This part holds the output bearings of a mower's wheel drive and ties its gearbox to a plastic flange. Measure z from the front of its nose toward the gearbox.

Inside, on one axis: a shaft seal 19 × 3 mm at z = 0, a needle bearing 16 × 10 from z = 4, and a ball bearing 28 × 8 from 15.6 to 23.6. A circlip, 18 mm across, turns just ahead of the ball bearing.

The flange's web fills z = 7.6 to 10.6. It has a 24 mm eye and four slots, 6.4 × 6.1, at 16.4 mm radius on the diagonals; behind it is a 40.2 mm socket, which must be watertight. The gear barrel, 40 across, meets the part at z = 23.6. It has eight 2.7 mm holes at 17.1 radius, every 45°; M2.5 screws come through four and reach 6.7 mm further.

Knocks put 2.2 kN on the needles and 1.9 kN, opposed, on the balls. Torque is 4.5 N·m. We need 200,000 a year.

Opposed loads of about 2 kN need seats that are true to each other and do not creep. The part is die-cast in A380, and both bearing seats are bored in one chucking.

A lip, 1 mm thick and 13.6 mm in bore, stops the seal on one side and the needle bearing on the other. The ball bearing lands on a shoulder 1.3 mm wide, and the barrel closes it in. The 25.4 mm room ahead of it clears the circlip.

Four dogs, 6 mm across and 3 long, fill the web's slots and take 4.5 N·m / (4 × 16.4 mm) = 69 N each. They are tapped M3, so washers can bear on metal while they hold the plastic. On the back, four 2.6 mm pegs centre the barrel, and four M2.5 threads between them take its screws.

Eight lobes give these threads their metal, while the waist stays at 32.6 mm. A 2 mm step at the back holds a 38 × 1.5 O-ring against the socket.

The model, in build123d:

```python
"""Bearing housing."""

import math
from build123d import *

DRAFT = 1
FLANGE_WEB = 3
DOG_R = 16.4
DOG_D = 6
BARREL_AT = 3
BARREL_D = 40
TIE_R = 17.1
TIE_D = 2.5
PEG_D, PEG_L = 2.6, 2.5
NEEDLE_SEAT_D = 15.975
NEEDLE_BEARING_L = 10  # width
OUT_BEARING, OUT_SEAT_D = (12, 28, 8), 27.995  # 6001 with C3 play in a K7 seat; shut in by the housing's shoulder and the barrel, it holds the shaft both ways
SEAL = (12, 19, 3)
HOUSING_AT, LOBES_AT, LOBE_D, HOUSING_BASE = -20.6, -10, 6.4, 4.3
NOSE_D, WAIST_D, LIP_BORE, LIP_T, CLIP_ROOM = 23, 32.6, 13.6, 1, 25.4  # seal and needle bearing stop on the two sides of the lip
HOUSING_L = BARREL_AT - HOUSING_AT
NEEDLE_AT, BALL_AT = HOUSING_AT + SEAL[2] + LIP_T, BARREL_AT - OUT_BEARING[2]
GLAND_D = 38.1
GLAND_W = 2
FLANGE_TAP, FLANGE_DRILL, TIE_TAP, TIE_DRILL = 8.2, 9.2, 7.6, 8.5


def lean(length, angle=DRAFT):
    """How far a drafted wall moves over a length."""
    return length * math.tan(math.radians(angle))


def section(points, rounds=()):
    """A half section for a revolve about z, from (r, z) corners; rounds lists (corner's index, radius)."""
    with BuildSketch(Plane.XZ) as half:
        with BuildLine():
            Polyline(*points, close=True)
        make_face()
        for index, radius in rounds:
            fillet(half.vertices().sort_by_distance((*points[index], 0))[0], radius)
    return half.sketch


def drafted(sketch, amount, angle, blend=0.0):
    """A sketch extruded along z, with walls that lean in by the angle (out, if it is negative); blend rounds its far end."""
    prisms = []
    for face in sketch.faces():
        prism = Solid.extrude(face, (0, 0, amount))
        walls = [wall for wall in prism.faces() if abs(wall.normal_at().Z) < 0.5]
        prism = prism.draft(walls, Plane.XY.offset(face.center().Z), angle if amount > 0 else -angle)
        prisms.append(prism.fillet(blend, prism.faces().sort_by(Axis.Z)[-(amount > 0)].edges()) if blend else prism)
    return prisms


def tapped_hole(d, pitch, thread, drilled):
    """The room of a blind tapped hole that starts at z = 0 and runs to +z."""
    core = (d - pitch) / 2
    with BuildPart() as room:
        revolve(section([(0, 0), (d / 2, 0), (d / 2, thread), (core, thread), (core, drilled), (0, drilled + lean(core, 31))]), Axis.Z)
    return room.part


NEEDLE_Z, BALL_Z, LOBES_Z = NEEDLE_AT - HOUSING_AT, BALL_AT - HOUSING_AT, LOBES_AT - HOUSING_AT
ROOM_Z = NEEDLE_Z + NEEDLE_BEARING_L + 0.2
GLAND_Z, SEAT_LEAD = HOUSING_L - GLAND_W, 0.4


def housing_body():
    """The bearing housing as a solid casting: nose, waist with eight screw lobes, base, dogs and pegs."""
    base = HOUSING_L - HOUSING_BASE
    outer, nose, waist = BARREL_D / 2, NOSE_D / 2, WAIST_D / 2
    corners = [
        (0, 0), (nose - 0.4, 0), (nose, 0.4), (nose + lean(LOBES_Z), LOBES_Z), (waist, LOBES_Z), (waist + lean(base - LOBES_Z, 1.5), base),
        (outer - lean(GLAND_Z - base, 2), base), (outer, GLAND_Z), (GLAND_D / 2 + lean(GLAND_W), GLAND_Z), (GLAND_D / 2, HOUSING_L), (0, HOUSING_L),
    ]
    with BuildPart() as body:
        revolve(section(corners, [(3, 0.5), (5, 1)]), Axis.Z)
        with BuildSketch(Plane.XY.offset(base), mode=Mode.PRIVATE) as lobe_outline:
            with PolarLocations(DOG_R - 1, 8):
                SlotCenterToCenter(2, LOBE_D + 2 * lean(base - LOBES_Z, 1.5))
            Circle(nose + 2, mode=Mode.SUBTRACT)
        add(drafted(lobe_outline.sketch, LOBES_Z - base, 1.5))
        with BuildSketch(Plane.XY.offset(HOUSING_L), mode=Mode.PRIVATE) as pegs:  # pegs that centre the barrel and take its torque
            with PolarLocations(TIE_R, 4, 45):
                Circle(PEG_D / 2)
        add(drafted(pegs.sketch, PEG_L, 3))
        with BuildSketch(Plane.XY.offset(LOBES_Z), mode=Mode.PRIVATE) as dogs:
            with PolarLocations(DOG_R, 4, 45):
                Circle(DOG_D / 2)
        add(drafted(dogs.sketch, -FLANGE_WEB, 3))
    return body.part


seal, lip, needle, room, ball = SEAL[1] / 2, LIP_BORE / 2, NEEDLE_SEAT_D / 2, CLIP_ROOM / 2, OUT_SEAT_D / 2
bores = [
    (0, 0), (seal + SEAT_LEAD, 0), (seal, SEAT_LEAD), (seal, SEAL[2]), (lip, SEAL[2]), (lip, NEEDLE_Z), (needle, NEEDLE_Z),
    (needle, ROOM_Z - SEAT_LEAD), (needle + SEAT_LEAD, ROOM_Z), (room, ROOM_Z), (room, BALL_Z), (ball, BALL_Z),
    (ball, HOUSING_L - SEAT_LEAD), (ball + SEAT_LEAD, HOUSING_L), (0, HOUSING_L),
]
for_flange, for_tie = tapped_hole(3, 0.5, FLANGE_TAP, FLANGE_DRILL), tapped_hole(TIE_D, 0.45, TIE_TAP, TIE_DRILL)
with BuildPart() as housing:
    add(housing_body())
    revolve(section(bores), Axis.Z, mode=Mode.SUBTRACT)
    with Locations((0, 0, LOBES_Z - FLANGE_WEB)), PolarLocations(DOG_R, 4, 45):
        add(for_flange, mode=Mode.SUBTRACT)
    with Locations(Location((0, 0, HOUSING_L), (180, 0, 0))), PolarLocations(TIE_R, 4):
        add(for_tie, mode=Mode.SUBTRACT)

result = housing.part
```
